An 800 W vacuum blower stands upright in a plastic pot under a dust-bag chamber. Your part holds its upper end, keeps its vibration from the housing and separates the suction side from the exhaust in the pot.

Datum: the blower's axis and its flat top face, z up. The blower's top 30 mm are a drum of radius 52, with an inlet of radius 18 in the top. The pot's bore has a radius of 55.4 to 55.5 and ends at z −1.5. The chamber's floor is at z 8. Its air slots reach out to radius 34.

The blower weighs 1.05 kg, turns at 30,000 rpm and pulls up to 15 kPa. It gets warm. The chamber is lowered on last, blind. Quantity: 60,000 a year.

Suction acts on the blower's top while its underside sees the exhaust. Over a radius of 39 mm, 15 kPa lifts with 72 N against 10 N of weight. The mount must therefore hold the blower down as well as sideways. EPDM takes the warmth, and a ring without undercuts can be pressed in a simple shut mould.

A sleeve grips the drum over 12 mm. Its outside tapers, from 4.2 mm of thickness at the flange to 2.8 mm at the lower end, in a gap of about 3.4. So it enters freely and seals in the top 4 to 5 mm of the bore, where it is squeezed by up to an eighth and can't rattle. In EPDM of 50 Shore A the blower then resonates at about 180 Hz, well below its running speed of 500 Hz. A plain sleeve 4.7 mm thick would be squeezed by a quarter over the bore's whole 10.5 mm. That is too tight: the blower would resonate at nearly 400 Hz, too close to its running speed to keep vibration from the housing, and the square-ended sleeve would take some 600 N to push in, even with soap. A 3 mm flange lies on the blower's top.

From the flange a lip rises to z 9.1, which is 1.1 mm more than the room, so it seals as the chamber comes down. It tapers from 5.7 to 4 mm, and at radius 37 to 41 it surrounds all the slots. The 62 N of net lift on its 980 mm² gives only 0.06 MPa.

CAD program (FreeCAD, mm):

```python
"""Upper mount. The z axis is the blower's axis, and the blower's top face, z 0 in the brief, lies at z 156 here."""

import FreeCAD as App
import Part
from FreeCAD import Vector

CHAMBER_Z = 164
POT_R = 58
BLOWER_TOP = 156
BLOWER_R = 52


def turned(*profile):
    """The profile (r, z) revolved about an upright axis."""
    points = [Vector(r, 0, z) for r, z in profile]
    face = Part.Face(Part.makePolygon(points + points[:1]))
    return face.revolve(Vector(0, 0, 0), Vector(0, 0, 1), 360)


# The sleeve's outside tapers, so that it enters freely and the pot squeezes only its top
mount = turned(
    (BLOWER_R - 1.1, BLOWER_TOP - 12),
    (BLOWER_R + 1.7, BLOWER_TOP - 12),
    (BLOWER_R + 3.1, BLOWER_TOP),
    (POT_R - 2.4, BLOWER_TOP),
    (POT_R - 2.4, BLOWER_TOP + 3),
    (42, BLOWER_TOP + 3),
    (41, CHAMBER_Z + 1.1),
    (37, CHAMBER_Z + 1.1),
    (36, BLOWER_TOP),
    (BLOWER_R - 1.1, BLOWER_TOP),
)

result = mount
Part.show(result)
```
